- Two of these shelves go in each display case, 1,000 a year. Each carries 10 N of ornaments and may sag 0.5 mm.
- Lengths are from the face of an upright partition at the shelf's right end. That face has a housing 6.2 mm wide and 2 mm deep, with round ends, running from 6.9 to 78.1 mm behind the front. It must not show.
- The case's side is at 169 mm, with a groove 6.2 mm wide and 3 mm deep that runs out at the front.
- The back panel is 85 mm behind the front.
- A small upright divider, 6 ±0.1 mm thick, meets the shelf at 84.5 mm. It has a tongue 1.9 mm long that starts 10 mm in from front and rear. On the upper shelf it stands on top; on the lower one it meets the underside. It is glued at both ends, the far one in the case's top or bottom.
- Heated rooms; dark wood look.

One piece can serve both places if it can be turned over about its length, so I make front and rear alike.

For sag, I put 10 N in the middle of a 169 mm span. In 6 mm veneered MDF that gives 10 x 169³ / (48 x 2,500 x 1,530) = 0.26 mm, and the groove for the small divider adds at most 0.07 mm. That is the first sag. Under ornaments that stay for years, MDF creeps to about 3.25 times as much, 1.1 mm, which is too much for a bare shelf. But the small divider, glued to the case's top or bottom, holds the middle. Each half then spans 84.5 mm and sags 0.26 / 8 = 0.03 mm, or 0.11 mm with creep. A 4 mm sheet would reach 0.36 mm, but the housing for the small divider would leave only 2 mm of it.

The outline is routed, so the length is as exact as the joints. The left end runs 2.9 mm into the side's groove at full depth. The right end has a 1.9 mm tongue, notched 10 mm from front and rear; the shoulders cover the housing's ends. The notches run out in a 3 mm radius from the cutter, which disappears inside the housing.

The small divider gets a housing 6.2 mm wide and 2 mm deep, stopped 6.9 mm from both edges so that its joint is hidden too.

The part in CadQuery (millimetres):

```python
"""Left shelf."""

import cadquery as cq

WIDTH = 343
DEPTH = 89
BOARD = 19  # dressed 1 x 4 pine
SHEET = 6  # veneered MDF of the grid, calibrated to +-0.1; each lot is gauged, and the grooves follow this size
BACK = 4  # plywood of the back
INNER_W = WIDTH - 2 * BOARD
INNER_D = DEPTH - BACK
RIGHT_BAY = 130
LEFT_BAY = INNER_W - RIGHT_BAY - SHEET
FIT = 0.2  # room for glue across a groove
GLUE_LINE = 0.1  # on a groove's floor
GROOVE = SHEET + FIT
DADO = 3  # depth in the frame
HOUSING = 2  # depth in the grid
SEAT, TONGUE = DADO - GLUE_LINE, HOUSING - GLUE_LINE
SETBACK = 10  # from the front and the rear edge to the centres of a housing's round ends
ROOT_R = 3  # routed inside corners
SHOULDER = SETBACK + ROOT_R


def housing():
    """Outline of a stopped housing across a piece of the grid, from its front edge."""
    return (
        cq.Sketch()
        .push([(0, INNER_D / 2)])
        .slot(INNER_D - 2 * SETBACK, GROOVE, angle=90)
    )


def make_shelf(bay):
    """x runs from the shoulders of the tongue into the frame's dado; front and rear are alike."""
    notches = (  # notches at the ends of the housing
        cq.Workplane("XY")
        .pushPoints([(-SHOULDER / 2, 0), (-SHOULDER / 2, INNER_D)])
        .box(SHOULDER, 2 * SHOULDER, SHEET)
        .edges("|Z")
        .fillet(ROOT_R)
    )
    return (
        cq.Workplane("XY", origin=(-TONGUE, 0, 0))
        .box(TONGUE + bay + SEAT, INNER_D, SHEET, centered=(False, False, True))
        .cut(notches)
    )


divider_housing = (  # stopped housing for the short divider
    cq.Workplane("XY", origin=(LEFT_BAY / 2, 0, SHEET / 2))
    .placeSketch(housing())
    .extrude(-HOUSING)
)

result = make_shelf(LEFT_BAY).cut(divider_housing)
```
